A flat link pulls a shelf carriage sideways along its rails. We need the piece on the carriage that the link's end pivots on.

1. The carriage has a steel foot, 3 mm thick and 465 mm long; its underside is free for this piece. At the front the steel is bent up into a web, with an outside radius of 6 mm. Datum: the foot's front edge, which is the web's front face, at mid-length.
2. The pivot lies 27 mm in front of that edge and 48 mm left of the middle. On site it must also be possible to put it 24 or 0 mm left.
3. The pivot is a shoulder screw with an M5 thread 6 mm long, over a washer 24 mm in diameter and 2 mm thick. The washer sits level with the foot's underside.
4. The link is 20 mm wide. It runs off to the right, 7° to 27° towards the front, and its far end sags 5.5 mm.
5. It pulls or pushes with 40 N.

Yearly need: 3,000.

Three pivot positions 24 mm apart call for a plate with three M5 holes in a row. That pitch also equals the washer's diameter. The plate is 6 mm S235, which gives the screw's 6 mm thread its full length. It is laser cut and drilled, welded under the foot, which it overlaps by 11 mm (5 mm on the flat and 6 mm under the bend), then tapped and powder coated with the carriage.

Before its corners are rounded, the plate is 116 mm long and 48 mm wide, with 10 mm from the hole line to the front edge. Its right front corner is cut off at 45°, starting 10 mm past the last hole. The link leaves on that side and sags as it goes, with only the 2 mm washer between it and the plate, so less plate under it means less to rub on. The corners are rounded to 3 mm, which takes 4.2 mm off the sharp right rear one and leaves the plate 111.8 mm long.

The model, in CadQuery:

```python
"""Link lug. The link takes the left-hand hole, or on site the second or third, 24 or 0 mm left of the middle.

The origin is the right-hand hole's centre on the plate's underside, 27 mm in front of the foot's front edge.
+X points right and +Y to the back; the top, at z = THICK, goes against the foot's underside.
"""

import cadquery as cq

THICK = 6
M5 = 5
CORNER = 3
LUG_L = 116
LUG_D = 48
LUG_PITCH = 24
LUG_HOLES = [i * LUG_PITCH for i in (-2, -1, 0)]
BAR_W = 20

edge = BAR_W / 2
result = (
    cq.Workplane("XY")
    .polyline([(-LUG_L / 2, -edge), (edge, -edge), (LUG_L / 2, LUG_D - edge), (-LUG_L / 2, LUG_D - edge)])  # cut back under the link
    .close()
    .extrude(THICK)
    .edges("|Z")
    .fillet(CORNER)
    .faces(">Z")
    .workplane(origin=(0, 0, 0))
    .pushPoints([(x, 0) for x in LUG_HOLES])
    .hole(M5)
)
```
